A robot's battery slides forward out of its pelvis, and this piece closes the opening and serves as the drawer's handle. Heights count from the underside of the deck below, widths from the middle.

The deck's front edge has M4 threads at 5 mm height and the waist plate's at 138 mm, each in the middle and 90 mm to both sides; their front faces are flush. The battery weighs 3.1 kg, stands from 8.5 to 112.5 mm, and touches the piece with its whole front. It has M4 threads 51 mm to each side, at 18 and 78 mm. The opening is 224 mm wide and reaches from the deck's top at 10 mm to the waist plate's underside at 132 mm; the battery slides in a track 1.5 mm deep in the deck, open at the front. With both plates' edges the front is 144 mm high. A plastic panel, held by four M3 screws, covers the piece from the front and comes off before the drawer is opened. Fitted, the piece also braces the pelvis against about 400 N of sideways push at the waist. One per robot, thirty a year, in dry rooms.

Everything it touches lies in one plane, so a flat sheet does the job: 3 mm 5052, 220 × 144 mm, laser-cut and tumbled so that it is kind to the hand.

As a brace it works in shear, and diagonal bars do that with little metal. Two lattice cells side by side, with 8 mm bars, leave eight triangular windows. The cells are placed so that both crossings fall on the battery's upper screws. The lower pair sits in the solid strip along the bottom, so no screw needs a pad of its own.

The same windows are the handle. The battery closes them from behind up to 112.5 mm, but the upper ones run on to 128 mm. That leaves 15 mm above the battery, where fingertips hook behind the bars to draw its 3.1 kg.

Six screws hold the sheet to the deck and the waist plate. With the panel off, those six out and the battery unplugged, battery and front come away together.

CAD program (build123d, mm):

```python
"""Cage front. z counts from the hips' centre, so the deck's underside lies at z = 196; the robot faces -y."""

import math
from build123d import *

WAIST_ABOVE_HIP = 340
CLEARANCE = {2.5: 2.9, 3: 3.4, 4: 4.5, 5: 5.5, 6: 6.6, 8: 9}
DECK_Z = 196
PLATE = 10
CAGE_HALF = 112
CAGE_FRONT = -10
CAGE_SHEET = 3
WAIST_PLATE = 12
CAGE_ROWS = (DECK_Z + PLATE / 2, WAIST_ABOVE_HIP - WAIST_PLATE / 2)
CAGE_FRONT_SCREWS = [(x, z) for x in (-90, 0, 90) for z in CAGE_ROWS]
BATTERY_SCREWS = [(x, z) for x in (-51, 51) for z in (214, 274)]
TOP = (Align.CENTER, Align.CENTER, Align.MAX)
Y = Vector(0, 1, 0)
Z = Vector(0, 0, 1)


def frame(origin, z_dir, x_dir, side=1):
    """A place on the left half; side -1 gives its twin on the right."""
    origin, z_dir, x_dir = (Vector(side * v.X, v.Y, v.Z) for v in map(Vector, (origin, z_dir, x_dir)))
    return Plane(origin, x_dir, z_dir).location


def on_y(y, spots, way=1):
    return [frame((x, y, z), Y * way, Z) for x, z in spots]


def at_y(y):
    """Sketches in x and z; extrudes toward -y."""
    return Plane.XZ.offset(-y)


def polygon(plane, corners):
    """Corners (u, v), or (u, v, size): a positive size rounds the corner, a negative one chamfers it."""
    with BuildSketch(plane) as sketch:
        with BuildLine():
            Polyline([c[:2] for c in corners], close=True)
        make_face()
        for u, v, size in (c for c in corners if len(c) > 2):
            corner = sketch.vertices().sort_by_distance((u, v, 0))[0]
            fillet(corner, size) if size > 0 else chamfer(corner, -size)
    return sketch.sketch


def rectangle(plane, u0, u1, v0, v1, r=0):
    return polygon(plane, [(u, v, r) if r else (u, v) for u, v in ((u0, v0), (u1, v0), (u1, v1), (u0, v1))])


def cut(sketch, depth, both=False):
    extrude(sketch, depth, both=both, mode=Mode.SUBTRACT)


def drill(places, d, depth, mouth=0):
    """Holes along -z of each place, with a 90 degree mouth of that diameter."""
    with Locations(*places):
        Cylinder(d / 2, depth, align=TOP, mode=Mode.SUBTRACT)
        if mouth:
            Cone(d / 2, mouth / 2, (mouth - d) / 2, align=TOP, mode=Mode.SUBTRACT)


def clear(places, m, depth):
    drill(places, CLEARANCE[m], depth)


def lattice(plane, u0, u1, v0, v1, columns, rows, bar=6):
    """Four triangular windows in each cell leave a cross of bars."""
    wide, high = (u1 - u0) / columns, (v1 - v0) / rows
    for i in range(columns):
        for j in range(rows):
            u, v, a, b = u0 + (i + 0.5) * wide, v0 + (j + 0.5) * high, wide / 2 - bar / 2, high / 2 - bar / 2
            slant = bar / 2 * math.hypot(a, b)
            for s in (-1, 1):
                cut(polygon(plane, [(u + s * slant / b, v, 1.5), (u + s * a, v - b + slant / a, 1.5), (u + s * a, v + b - slant / a, 1.5)]), CAGE_SHEET)
                cut(polygon(plane, [(u, v + s * slant / a, 1.5), (u - a + slant / b, v + s * b, 1.5), (u + a - slant / b, v + s * b, 1.5)]), CAGE_SHEET)


with BuildPart() as part:
    extrude(rectangle(at_y(CAGE_FRONT), -CAGE_HALF + 2, CAGE_HALF - 2, DECK_Z, WAIST_ABOVE_HIP, 2), CAGE_SHEET)
    lattice(at_y(CAGE_FRONT), -102, 102, DECK_Z + 24, WAIST_ABOVE_HIP - 12, 2, 1, 8)
    clear(on_y(CAGE_FRONT, CAGE_FRONT_SCREWS + BATTERY_SCREWS), 4, CAGE_SHEET)

result = part.part
```
